- Holds two antennas under the tail of a quadcopter's roof plate, so that they neither turn nor pull out.
- Datum: the plate's underside, midway between the antennas; x aft, in mm.
- Each antenna has a hexagon foot, 4 across flats and 10 long, which lies along x at 9.5 either side, a flat against the plate. A stiff 2 mm cable leaves it aft, a thin 1.2 mm one forward.
- Two M3 threaded barrels, 4.2 in diameter, hang 3 down from the plate, 3.5 either side.
- Room: 26.9 between two pairs of posts; the plate ends at x = 7.3.
- The aft cables stick out behind the craft and get knocked in every crash.
- It must not screen the radio.
- 1,000 a year.

The antennas radiate from the tips of their aft cables, about 25 mm behind the holder, and the plate above it is aluminium already, so even a metal holder would hardly screen them more. Moulding decides the material: it forms all the pockets in one shot, and PA6-GF30 is light and stiff enough to hold a knocked cable.

The plate serves as the lid. The holder is an open tray, 14.4 × 26.2 × 5 mm, and all its pockets face up. The antennas drop in, two screws from below close it, and the mould needs no slides.

Each pocket follows the lower half of the hexagon and rises almost straight above its corners, so the foot cannot turn. Walls of about 2 mm at each end stop it from sliding. A notch just over 2 mm wide lets the cable out at either end.

Round the barrels are 4.3 mm sockets, 3.2 mm deep. The barrels locate the holder and end 0.2 mm short of the floor, so the screws clamp plastic against plate. Under them 1.8 mm of floor carries the heads.

Two slots beside the sockets take out thick plastic that would sink as it cools. Outer walls lean 1° for release.

CAD program (CadQuery, mm):

```python
"""Antenna holder. z = 0 is its own underside; its open face, on top at z = 5, lies against the plate's underside, the brief's datum."""

import math
import cadquery as cq

M3_CLEAR = 3.2
BARREL_CLEAR = 4.3
HOLDER_L = 14.4
HOLDER_W = 26.2
HOLDER_H = 5
HOLDER_FLOOR = 1.8
HOLDER_PITCH = 7
HOLDER_RELIEF = (11, 2.2, 4.7)
FOOT_AF, FOOT_L = 4, 10
ANTENNA_D = 2.0
ANTENNA_Y = 9.5

axis, flat = HOLDER_H - FOOT_AF / 2, FOOT_AF / math.sqrt(3)

outline = cq.Sketch().rect(HOLDER_L, HOLDER_W).vertices().fillet(1.5)
part = (
    cq.Workplane("XY")
    .placeSketch(outline)
    .extrude(HOLDER_H, taper=1)
    .faces(">Z")
    .workplane(origin=(0, 0, 0))
    .rarray(2 * HOLDER_RELIEF[2], 1, 2, 1)
    .slot2D(*HOLDER_RELIEF[:2], angle=90)
    .cutBlind(HOLDER_FLOOR - HOLDER_H, taper=1)
)

for y in (-ANTENNA_Y, ANTENNA_Y):
    pocket = (
        cq.Workplane("XY", origin=(0, y, HOLDER_H - FOOT_AF))
        .rect(FOOT_L + 0.1, flat + 0.05)
        .workplane(offset=FOOT_AF / 2)
        .rect(FOOT_L + 0.2, 2 * flat + 0.05)
        .workplane(offset=FOOT_AF / 2)
        .rect(FOOT_L + 0.3, 2 * flat + 0.15)
        .loft(ruled=True)
    )
    notch_floor = axis - ANTENNA_D / 2 - 0.05
    notch = (
        cq.Workplane("XY", origin=(0, y, notch_floor))
        .rect(2 * HOLDER_L, ANTENNA_D + 0.05)
        .workplane(offset=HOLDER_H - notch_floor)
        .rect(2 * HOLDER_L, ANTENNA_D + 0.2)
        .loft(ruled=True)
    )
    part = part.cut(pocket).cut(notch)

for y in (-HOLDER_PITCH / 2, HOLDER_PITCH / 2):
    barrel = cq.Solid.makeCone(
        BARREL_CLEAR / 2,
        BARREL_CLEAR / 2 + 0.05,
        HOLDER_H - HOLDER_FLOOR,
        cq.Vector(0, y, HOLDER_FLOOR),
    )
    part = part.cut(cq.Workplane(obj=barrel))

result = (
    part.faces("<Z")
    .workplane(origin=(0, 0, 0))
    .rarray(1, HOLDER_PITCH, 1, 2)
    .hole(M3_CLEAR)
)
```
